- The worm of a folding corkscrew swings on this pin, which also carries the whole pull of the cork.
- Measured from the handle's mid-plane: the worm's hardened steel tang fills 2.44 mm of a 2.5 mm slot; a 1.2 mm steel liner follows on each side, then a 2.8 mm scale of resin-pressed wood. The scales' faces are 5.25 mm out.
- The tang is 5.6 mm wide at the pivot.
- A steel lever folds over the pin's ends. Its inner faces are 5.5 mm out.
- Pull: 400 N from a tight cork. It must take 600 N without a set.
- Life: 10,000 corks. The worm turns on it by about 70 degrees under each pull.
- Wine and water reach it, and its ends show in the wood.
- 100,000 a year.

A shank of 2.5 mm leaves about 1.5 mm of tang on each side of the hole. At 600 N the pin shears at 600 / (2 x 4.91) = 61 MPa, and the tang bears on it with 600 / (2.5 x 2.44) = 98 MPa. Bending between the liners is at most about 240 MPa, so the wire must be hard drawn, and a proof pull should confirm it.

I choose C260 brass. It doesn't rust, it runs on hardened steel without seizing, and it looks right in the wood. It will wear before the tang does, which is the cheaper way round.

The heads are 3.2 mm across, on 90 degree cones that hold the scales down. Their rims sit 0.25 mm below the scales' faces and the domes rise 0.4 mm, so the pin is 10.8 mm long in all. That leaves 0.1 mm under the lever on each side. One head is cold formed; the other is spun at assembly.

The model, in CadQuery:

```python
"""Worm pin."""

import cadquery as cq

GAP, LINER_T, SIDE_T = 2.5, 1.2, 2.8  # the tang's slot, a liner and a scale
LINER_TOP = GAP / 2 + LINER_T
HANDLE_T = 2 * (LINER_TOP + SIDE_T)
PIVOT_D = 2.5
WORM_PIN = (PIVOT_D, 3.2, 0.4, 0.8, HANDLE_T - 0.5)  # low enough for the folded lever to pass over


def rivet(d, head_d, dome, flat_d, span):
    """A pin as set, with a countersunk head at each end, domed or flush."""
    z = span / 2
    profile = (
        cq.Workplane("XZ")
        .lineTo(d / 2, 0)
        .lineTo(d / 2, z - (head_d - d) / 2)
        .lineTo(head_d / 2, z)
    )
    if dome:
        profile = profile.ellipseArc((head_d - flat_d) / 2, dome, 0, 90)
    half = profile.lineTo(0, z + dome).close().revolve(360, (0, 0), (0, 1))
    return half.mirror("XY", union=True)


result = rivet(*WORM_PIN)
```
